Two leaves of a stainless wire guard meet at a seam and are held shut there by two M4 screws. Each screw passes through a pair of lugs, one on each leaf. Design one lug that serves for both leaves.

- Each leaf ends in an upright 4 mm rod. Their axes are 7 mm apart, which leaves 3 mm between them. The pair of lugs must fill that gap when the screw is tight.
- Take x outwards from the plane of the rods' axes.
- On one side sits the screw's 7 mm head; on the other a 7 mm square weld nut. Both must clear the rods.
- The nearest hoop is 21 mm above or below the screw.
- The screw comes out at each lamp change, and its joint carries earth current between the leaves.
- People brush past the seam, so nothing may catch sleeves.
- Wiped with disinfectant; 600 a year.

Two equal lugs share the 3 mm gap, so each is 1.5 mm sheet. Tightening the screw then clamps flat metal on flat metal, which gives a good earth contact and does not bend the rods. Stainless 304 matches the rods it is welded to.

The lug is 13 mm high, all of it available for the weld along the rod. It starts 1.5 mm behind the rod's axis, so it lies well against the rod's side.

The hole is 8.5 mm out. Screw head and nut are both 7 mm wide and begin at 5 mm, which leaves 3 mm to the rod's surface for the weld. At 4.5 mm the hole gives the M4 screw some play, since welded leaves never line up exactly.

The lug ends 14 mm out, 2 mm beyond the nut, and its two free corners have 5 mm radii so that sleeves slide off. It is a flat laser-cut blank with no bend or hand, so one part fits all four places.

CAD program (build123d, mm):

```python
"""Latch tab."""

from build123d import *

CLEAR = {3: 3.4, 4: 4.5, 5: 5.5, 6: 6.6}  # ISO 273 medium clearance holes
THIN = 1.5  # stainless sheet
WIRE_D = 3
TAB_L, TAB_H, TAB_HOLE = 8.5, 13, 4


def outline(points, plane=Plane.XZ):
    """A closed sketch through (u, v) points; a third number rounds that corner, or chamfers it if negative."""
    with BuildSketch() as sketch:
        with BuildLine():
            Polyline(*[p[:2] for p in points], close=True)
        make_face()
        for u, v, size in (p for p in points if len(p) == 3):
            corner = sketch.vertices().sort_by_distance((u, v, 0))[0]
            fillet(corner, size) if size > 0 else chamfer(corner, -size)
    return plane * sketch.sketch


TAB_OUTLINE = [(-WIRE_D / 2, -TAB_H / 2), (TAB_L + 5.5, -TAB_H / 2, 5), (TAB_L + 5.5, TAB_H / 2, 5), (-WIRE_D / 2, TAB_H / 2)]

with BuildPart() as tab:
    extrude(outline(TAB_OUTLINE, Plane.XY), THIN)
    with Locations((TAB_L, 0)):
        Hole(CLEAR[TAB_HOLE] / 2)

result = tab.part
```
